- One layer of the 100 mm long stator core of an eight-pole servo motor, 3,000 rpm at most. All positions are from the motor's axis.
- Rotor: 67.8 mm across; leave about 0.6 mm of air. Each tooth carries up to 1.5 mWb over the full core length.
- Winding: twelve coils, one round each tooth, 64 turns of 0.8 mm wire. The winding needle is 2.2 mm wide and enters from the bore.
- Housing: aluminium, bore 113.8 H7, shrunk on hot. It needs 0.12 to 0.27 mm of interference.
- A 5 mm pin reaches in from the housing to 55 mm radius and sets the core's angle.
- End insulators: six 2.6 mm pegs at 53 mm radius, 60° apart.
- The whole core must hold together before winding.
- 1.2 million a year, if each layer is 0.5 mm.

At 3,000 rpm eight poles give 200 Hz, which 0.5 mm M400-50A handles at a sensible price. Over a million a year means a progressive die, with strip that already carries bonding varnish, so the stack bakes into one core.

The bore is 69 mm, for 0.6 mm of air. The teeth are parallel and 10 mm wide: 1.5 mWb over 10 × 100 mm is 1.5 T. The yoke behind the slots is 7 mm deep, narrowing to 6.5 mm at the corners of their flat floors, and carries at most 0.58 of that flux, about 1.3 T at the narrowest. Slot mouths are 3 mm wide, enough for the 2.2 mm needle.

The rim is 114 mm, held to +0.065/−0.04 for the shrink fit. A notch 5.2 wide and 2.3 deep clears the pin, and the stacked notches form a groove that slides along it. Notch and 3 mm peg holes all lie behind teeth, where the flux can pass round them through the tooth's root.

CAD program (CadQuery, mm):

```python
"""Stator lamination."""

from math import cos, radians, sin
import cadquery as cq

SLOTS = 12
SHEET_T = 0.5
HALF_SLOT = 180 / SLOTS
STATOR_D, STATOR_BORE, TOOTH_W = 114, 69, 10
SLOT_MOUTH, SLOT_TOP, SLOT_FLOOR, SLOT_CORNER = 3, 36.5, 50, 0.8
PEG_R = 53
PEG_HOLE = 3
PEGS = 6
LOCK_NOTCH_W = 5.2
LOCK_NOTCH_DEPTH = 2.3


def slot_half_width(depth):
    """Half a slot's width between parallel-sided teeth, at that distance from the axis."""
    return (depth * sin(radians(HALF_SLOT)) - TOOTH_W / 2) / cos(radians(HALF_SLOT))


def slot_points():
    """One slot along X, open to the bore."""
    half = [(STATOR_BORE / 2 - 1.5, SLOT_MOUTH / 2), (SLOT_TOP, SLOT_MOUTH / 2), (SLOT_TOP, slot_half_width(SLOT_TOP)),
            (SLOT_FLOOR, slot_half_width(SLOT_FLOOR))]
    return [(x, -y) for x, y in half] + half[::-1]


def toothed_ring(outside, bore):
    ring = cq.Workplane("XY").circle(outside / 2).circle(bore / 2).extrude(SHEET_T)
    slot = (
        cq.Workplane("XY")
        .polyline(slot_points())
        .close()
        .extrude(SHEET_T)
        .edges("|Z").edges("not >X").fillet(0.3)
        .edges("|Z").edges(">X").fillet(SLOT_CORNER)
    )
    for i in range(SLOTS):
        ring = ring.cut(slot.rotate((0, 0, 0), (0, 0, 1), HALF_SLOT + i * 360 / SLOTS))
    return ring


lock_notch = (
    cq.Workplane("XY")
    .box(LOCK_NOTCH_W, LOCK_NOTCH_DEPTH + 0.5, SHEET_T, centered=(True, False, False))
    .edges("|Z").fillet(0.3)
    .translate((0, STATOR_D / 2 - LOCK_NOTCH_DEPTH, 0))
)

sheet = (
    toothed_ring(STATOR_D, STATOR_BORE)
    .faces(">Z").workplane(origin=(0, 0, 0))
    .polarArray(PEG_R, 0, 360, PEGS)
    .hole(PEG_HOLE)
    .cut(lock_notch)
)

result = sheet
```
